The door of a toy microwave has a window that a child looks through, and this part closes it from behind.

- The opening is 90 mm wide and 76 mm high, with 14 mm corner radii, in a 12 mm plywood door with a flat back.
- From the window's centre, the back is free for 56 mm upward, 70 mm downward, 62 mm to one side and 68 mm to the other.
- A hand may press on it from the front with 70 N.
- It must stay clear and must not break into sharp pieces.
- An owner can replace it at home.
- Indoor use. 20,000 a year.

Glass is ruled out by the splinters and acrylic can crack at its screw holes, so the pane is clear PET, 1 mm thick. It is tough, and a steel-rule die cuts outline and holes in one stroke.

It laps the opening by 14 mm all round, which makes it 118 × 104 mm. That stays inside the free area, with at least 3 mm to spare. The corners have a 5 mm radius.

Four 3.4 mm holes for 2.9 mm pan-head screws stand near the corners, 104 mm apart across and 90 mm apart in height. Each is in the middle of the lap, 7 mm from both edges of the sheet. A 70 N push in the middle loads each screw with about 18 N along its length. It also bows the sheet, which then pulls sideways on the screws, and that needs a test. The clearance in the holes lets the pane settle flat before the screws are tight.

The model, in CadQuery:

```python
"""Microwave pane."""

import cadquery as cq

T = 12
GAP = 2  # round the doors
LEFT_WALL_X, RIGHT_WALL_X = 226, 486
OVEN_X = LEFT_WALL_X + T
OVEN_W = RIGHT_WALL_X - OVEN_X
SHELF_Z = 856
MICRO_Z = 696
MICRO_FLOOR = MICRO_Z + T
PIVOT_WASHER_T = 1.5
MICRO_DOOR_Z = MICRO_FLOOR + PIVOT_WASHER_T
MICRO_DOOR_H = SHELF_Z - GAP - MICRO_DOOR_Z
OVEN_MID = OVEN_X + OVEN_W / 2
MICRO_MID = MICRO_DOOR_Z + MICRO_DOOR_H / 2
WINDOWS = {"Oven": (OVEN_MID, 226, 154, 174, 10), "Microwave": (410, MICRO_MID, 90, 76, 14)}  # x, z, width, height, corner radius
PANE_T, PANE_LAP, PANE_R, PANE_HOLE = 1, 14, 5, 3.4


def pane_holes(door):
    w, h = WINDOWS[door][2:4]
    return [(i * (w + PANE_LAP) / 2, j * (h + PANE_LAP) / 2, 0) for i in (-1, 0, 1) for j in (-1, 0, 1) if (i or j if door == "Oven" else i and j)]


door = "Microwave"

w, h = WINDOWS[door][2:4]
sheet = (
    cq.Workplane("XY")
    .rect(w + 2 * PANE_LAP, h + 2 * PANE_LAP)
    .extrude(PANE_T)
    .edges("|Z")
    .fillet(PANE_R)
    .faces(">Z")
    .workplane()
    .pushPoints(pane_holes(door))
    .hole(PANE_HOLE)
)

result = sheet
```
